- 2,000 a year, for the hip belt of a back exoskeleton shared between wearers.
- Job: the belt's inner wing receives the outer wing and holds it at any waist from 800 to 1,000 mm, set by hand.
- Distances are along the belt from the spine's middle. The inner wing ends at 657 mm, and is 73 mm high with 12 mm corners.
- The outer wing carries a strip of hooks, 50 mm wide, from 343 to 587 mm on its side, at mid-height.
- A point at distance s on the outer wing lands on the inner wing at waist + 31 - s.
- Load: about 280 N of belt tension, if 870 N rests on the hips with a friction of 0.5.
- The wings lie 3 mm apart, shared with the hook strip.
- Outdoors, -20 to 50 °C.

Hooks on the other wing call for loop tape here, sewn to the cloth. It matches their 50 mm width and sits at mid-height, with 11.5 mm of cloth above and below.

Length follows from the two extreme waists. At 1,000 mm the hooks cover the wing from 444 mm outward; at 800 mm they cover 244 to 488 mm. Tape from about 317 to 585 mm, 268 mm in all, catches some 140 mm of hooks in the first case and 170 mm in the second.

With only 100 mm engaged, the shear is 280 / (100 × 50) = 0.06 MPa, more than half of the 0.1 MPa or so that new hook and loop holds. The 140 mm caught at 1,000 mm brings it down to 280 / (140 × 50) = 0.04 MPa: a margin of 2.5 when new, but only about 1.2 once wear has halved the grip. So the tape must be renewed before it is worn that far. Stopping 72 mm short of the wing's tip keeps that end thin and supple under the overlap.

It is 1.5 mm thick, half of the gap, and is simply cut square from the roll.

CAD program (build123d, mm):

```python
"""Belt loop tape, as it lies on the closed belt.

Along the belt, u counts from the inner wing's tip, which is 657 mm from the spine's middle; v points down, h to the wearer."""

import math
from build123d import *

SLIDE_PLAY = 0.2  # each side of the spine's bar, which slides in the back frame
HIP_SHEET_T = 3
WEB_T = 1.5
WEB = (-WEB_T / 2, WEB_T / 2)
BELT_SHELL = 1.5
BELT_LINING = 5
BELT_STEP = 9.5
BELT_LEFT, BELT_RIGHT, BELT_FRONT = (-90, -89.5, 86), (92, -85.5, 82), (0, -48, 170)
BELT_INNER_TIP, BELT_OUTER_TIP, BELT_TAPE_W = (-68, 13), 66, 50
BELT_LOW = 11
BELT_HIGH_FRONT = 84


class Course:
    """The way that a strip of cloth lies: flat runs joined by round folds. Its flat pattern has u along it, v across it and h off its face."""

    def __init__(self, start, *steps):
        """start: the plane of the first run. steps: a length, or a fold (angle toward +h, radius, skew of its line)."""
        self.planes, self.folds, self.length = [start], [], 0
        self.then(*steps)

    def then(self, *steps, side=1):
        for step in steps:
            if isinstance(step, tuple):
                self.fold(*step[:2], side * sum(step[2:]))
            else:
                self.length += step
        return self

    def fold(self, angle, radius, skew=0):
        across, width = Vector(1, 0, 0).rotate(Axis.Z, skew), radius * math.radians(abs(angle))
        self.folds.append((Vector(self.length, 0, 0), across, width, math.copysign(radius, angle)))
        end = Vector(self.length, 0, 0) + across * width
        origin = self.point(2 * len(self.folds) - 1, end)
        hinge = Axis((0, 0, 0), across.cross(Vector(0, 0, 1)))
        before = self.planes[-1]
        x, z = (before.from_local_coords(way.rotate(hinge, angle)) - before.origin for way in (Vector(1, 0, 0), Vector(0, 0, 1)))
        self.planes.append(Plane(origin - x * end.X - z.cross(x) * end.Y, x, z))
        self.length += width / across.X

    def begins(self, fold):
        return self.folds[fold][0].X

    def zone(self, p):
        """0 in the first run, 1 in the first fold, 2 in the second run, and so on."""
        for k, (start, across, width, _) in enumerate(self.folds):
            if (past := (p - start).dot(across)) < width:
                return 2 * k + (past > 0)
        return 2 * len(self.folds)

    def point(self, zone, p):
        if zone % 2:
            start, across, _, r = self.folds[zone // 2]
            past, arm = (p - start).dot(across), r - p.Z
            p = Vector(p.X, p.Y, r - arm * math.cos(past / r)) + across * (arm * math.sin(past / r) - past)
        return self.planes[zone // 2].from_local_coords(p)

    def at(self, u, v=0, h=0):
        """The plane that touches the cloth there, with x along it."""
        p = Vector(u, v, h)
        here, ahead, above = (self.point(self.zone(p), p + Vector(step)) for step in ((0, 0, 0), (1e-4, 0, 0), (0, 0, 1)))
        face, along = above - here, (ahead - here).normalized()
        return Plane(here, along - face * along.dot(face), face)

    def parts(self, pattern):
        """The pattern, parted where each fold begins and ends."""
        parts, rest = [], list(pattern.faces())
        for zone, (start, across, width, _) in enumerate(fold for fold in self.folds for _ in range(2)):
            knife = Plane(start + across * width * (zone % 2), z_dir=across)
            halves = [half for face in rest for half in (face.split(knife, Keep.ALL) or [face]) for half in half.faces()]
            parts += [(zone, half) for half in halves if (half.center() - knife.origin).dot(across) < 0]
            rest = [half for half in halves if (half.center() - knife.origin).dot(across) >= 0]
        return parts + [(2 * len(self.folds), face) for face in rest]

    def edge(self, zone, edge, h):
        lift, straight = Vector(0, 0, h), edge.geom_type == GeomType.LINE
        slant = abs((edge % 0).dot(self.folds[zone // 2][1])) if zone % 2 else 0
        spots = lambda n: [self.point(zone, edge @ (k / n) + lift) for k in range(n + 1)]
        if straight and slant < 1e-7:
            return Edge.make_line(*spots(1))
        if straight and slant > 1 - 1e-9 or not zone % 2 and edge.geom_type == GeomType.CIRCLE and not edge.is_closed:
            return Edge.make_three_point_arc(*spots(2))
        if not zone % 2:
            return self.planes[zone // 2].location * Pos(lift) * edge
        return Edge.make_spline(spots(24), parameters=[k / 24 for k in range(25)])

    def skin(self, zone, part, h):
        if not zone % 2:
            return self.planes[zone // 2].location * Pos(0, 0, h) * part
        start, across, width, r = self.folds[zone // 2]
        place, line = self.planes[zone // 2].location, across.cross(Vector(0, 0, 1))
        ruling = Edge.make_line(*(self.point(zone, start - across * abs(r) / 20 + line * end + Vector(0, 0, h)) for end in (-2000, 2000)))
        drum = Face.revolve(ruling, math.degrees(width / abs(r) + 0.1), Axis(start + Vector(0, 0, r), line * r).located(place))
        rim = drum.make_holes([Wire([self.edge(zone, e, h) for e in part.edges()])]).inner_wires()[0]
        return drum.split_by_perimeter(rim, Keep.INSIDE)

    def layer(self, pattern, low, high):
        """The flat pattern as a layer of cloth from h = low to high, laid along the course."""
        parts = self.parts(pattern)
        faces = [self.skin(zone, part, h) for zone, part in parts for h in (low, high)]
        for zone, e in self.borders(parts):
            if zone % 2:
                faces.append(Face.make_surface_from_curves(self.edge(zone, e, low), self.edge(zone, e, high)))
            else:
                faces.append(Face.extrude(self.edge(zone, e, low), self.planes[zone // 2].z_dir * (high - low)))
        return Solid(Shell(faces)).fix()

    def rim(self, pattern, h):
        """The pattern's outline, laid along the course."""
        parts = self.parts(pattern)
        return Wire([self.edge(zone, e, h) for zone, e in self.borders(parts)])

    @staticmethod
    def borders(parts):
        edges = [(zone, e, e @ 0.5) for zone, part in parts for e in part.edges()]
        return [(zone, e) for zone, e, middle in edges if sum((middle - other).length < 1e-4 for _, _, other in edges) == 1]


def tangent(roll, next_roll):
    """Heading and length of the run from one roll (x, z, radius) to the next."""
    x, z, r = (b - a for a, b in zip(roll, next_roll))
    run = math.sqrt(x * x + z * z - r * r)
    return math.degrees(math.atan2(z, x) - math.atan2(r, run)), run


def around(plane, rolls, enter, leave):
    """A course over rolls (x, z, radius) whose axes lie along the plane's y; a negative radius turns the other way.
    enter and leave: (heading from x toward z, length) of the first and the last run."""
    headings, (_, *runs) = zip(enter, *map(tangent, rolls, rolls[1:]), leave)
    x, z, r = rolls[0]
    course = Course(Plane(plane.location * Pos(x, 0, z) * Rot(0, -enter[0], 0) * Pos(-enter[1], 0, -r)), enter[1])
    for (_, _, r), before, after, run in zip(rolls, headings, headings[1:], runs):
        course.then(((after - before) % math.copysign(360, r), abs(r)), run)
    return course


def oblong(u0, u1, width, r=0, v=0):
    return [(u0, v - width / 2, r), (u1, v - width / 2, r), (u1, v + width / 2, r), (u0, v + width / 2, r)]


def inside(roll, by):
    return *roll[:2], roll[2] - by


BELT_Y = SLIDE_PLAY - HIP_SHEET_T
BELT_PLAN = Plane((0, BELT_Y, 0), (1, 0, 0), (0, 1, 0))
BELT_FLAT = tangent(inside(BELT_FRONT, BELT_STEP), BELT_RIGHT)[0]
BELT = around(BELT_PLAN, [inside(BELT_LEFT, BELT_STEP), inside(BELT_FRONT, BELT_STEP), BELT_RIGHT, BELT_LEFT, BELT_FRONT],
              BELT_INNER_TIP, (BELT_FLAT, BELT_OUTER_TIP))
BELT_MIDDLE, BELT_TAPE_T = -(BELT_LOW + BELT_HIGH_FRONT) / 2, (BELT_STEP - BELT_SHELL - BELT_LINING) / 2
BELT_LOOP = oblong(BELT.begins(1) - 40, BELT.begins(2) - 10, BELT_TAPE_W, 0, BELT_MIDDLE), (-BELT_SHELL - BELT_TAPE_T, -BELT_SHELL)


def outline(corners, holes=()):
    """A polygon whose corners (x, y, radius) are rounded, with round holes (x, y, diameter)."""
    with BuildSketch(mode=Mode.PRIVATE) as sketch:
        with BuildLine():
            FilletPolyline(*(c[:2] for c in corners), radius=[c[2] for c in corners], close=True)
        make_face()
        for x, y, d in holes:
            with Locations((x, y)):
                Circle(d / 2, mode=Mode.SUBTRACT)
    face = sketch.face()
    return face if face.normal_at().Z > 0 else -face


def laid_piece(course, corners, layer=WEB, holes=()):
    with BuildPart() as piece:
        add(course.layer(outline(corners, holes), *layer))
    return piece.part


result = laid_piece(BELT, *BELT_LOOP)
```
